Two of these stand in each robot, so 1,000 a year. Each guides a suspension spring and holds down the cap on top of it. Datum: upper face of the 5 mm steel bottom plate, z up.

An M6 x 14 screw comes up through the plate. The spring, 25 mm outside and 20 mm inside, sits on a swinging arm at z 43.5 and must be held at 70 mm, so the cap's underside belongs at z 113.5. The cap is 4 mm thick there with an 8.2 mm bore; its stem below has a 10.2 mm bore. An M8 lock nut, 9.2 mm high, closes it. The arm's slot is 11 mm wide and slides up and down by 13 mm. Two rubber stop rings with 9 mm bores must grip by stretching.

The upward pull is 58 N in normal running and up to 260 N on the upper stop. Dry, dusty air.

The rod has to guide, set a length and take a small pull, so a plain turned part will do. Free-cutting steel suits the two threads, and zinc protects it.

The body is 10 mm: it fits the 10.2 mm stem, leaves 0.5 mm a side in the arm's slot and stretches the rubber rings by 1 mm. It ends in a shoulder at 113.5 mm. The nut clamps the cap against that shoulder, so the spring comes out at 70 mm without adjustment.

Above it is 18 mm of M8 end; cap and nut use 13.2 mm. A relief 3 mm wide and 6.2 mm across lies inside the cap's thickness, so the nut meets full thread. That is the weakest section: 260 N over 30 mm² is about 9 MPa. Tightening the nut loads it far more. The usual 25 N m for M8 would pull with about 16 kN, over 500 MPa, and this steel yields near 400. So the nut gets 8 N m, its running torque included: at most 5 kN, and with the twist added the relief stays under 300 MPa. The foot is tapped M6, 12 mm deep, for the 9 mm of screw that passes the plate.

A rod that is round from end to end has nothing to hold it by while the screw or the lock nut is turned, and undoing the nut can unscrew it from its foot. So the top end has a hexagon socket 4 mm across flats and 4 mm deep, for the same key as an M8 set screw. This steel is softer than a set screw's, but the foot screw, tightened first, takes much of the nut's 8 N m, and the key only the rest. The socket ends 0.8 mm above the nut, and the drilled hole that its broach needs ends within the nut's plastic ring, so the loaded thread stays whole.

CAD program (FreeCAD, mm):

```python
"""Spring rod."""

import math
import FreeCAD as App
import Part
from FreeCAD import Vector

PITCH = {3: 0.5, 4: 0.7, 5: 0.8, 6: 1, 8: 1.25}
SHELL_T = 3
SEAM_Z = 180
SKIRT_H = 147
PLATE_T = 5
PLATE_TOP = SEAM_Z - SKIRT_H + SHELL_T + PLATE_T
WHEEL_D = 165
AXLE_Z = WHEEL_D / 2
SEAT_Z = 2
SPRING_L = 70
ROD_D = 10
ROD_THREAD = 18
ROD_TAP = 12
ROD_L = AXLE_Z + SEAT_Z + SPRING_L - PLATE_TOP


def tan(angle):
    return math.tan(math.radians(angle))


def turned(profile):
    """A solid of revolution about z from (radius, z) corners."""
    points = [Vector(x, 0, z) for x, z in profile]
    face = Part.Face(Part.makePolygon(points + points[:1]))
    return face.revolve(Vector(0, 0, 0), Vector(0, 0, 1), 360)


def tapped_hole(d, depth):
    """A blind thread down from the origin, with the tap drill's hole and point under it."""
    core, bottom = (d - PITCH[d]) / 2, -depth - 3 * PITCH[d]
    return turned([(0, 0), (d / 2, 0), (d / 2, -depth), (core, -depth), (core, bottom), (0, bottom - core / tan(59))])


ROD_RELIEF = (6.2, 3)  # diameter and width at the M8 thread
ROD_SOCKET = (4, 4)  # across flats and depth of the hexagon that holds the rod while its screw or nut is turned
ROD_PILOT = (4.1, 5.5)  # diameter and depth of the drilled hole for the hexagon's broach

r, top, (relief, wide) = ROD_D / 2, ROD_L + ROD_THREAD, ROD_RELIEF
rod = turned([(0, 0), (r - 0.3, 0), (r, 0.3), (r, ROD_L), (relief / 2, ROD_L), (relief / 2, ROD_L + wide), (4, ROD_L + wide), (4, top - 0.8), (3.2, top), (0, top)])
rod = rod.cut(tapped_hole(6, ROD_TAP).rotated(Vector(0, 0, 0), Vector(1, 0, 0), 180))

corner = ROD_SOCKET[0] / 2 / math.cos(math.radians(30))
hexagon = [Vector(corner * math.cos(math.radians(60 * i)), corner * math.sin(math.radians(60 * i)), top) for i in range(6)]
socket = Part.Face(Part.makePolygon(hexagon + hexagon[:1])).extrude(Vector(0, 0, -ROD_SOCKET[1]))
rod = rod.cut(socket)

pilot, floor = ROD_PILOT[0] / 2, top - ROD_PILOT[1]
rod = rod.cut(turned([(0, top), (pilot, top), (pilot, floor), (0, floor - pilot / tan(59))]))

result = rod.removeSplitter()
Part.show(result)
```
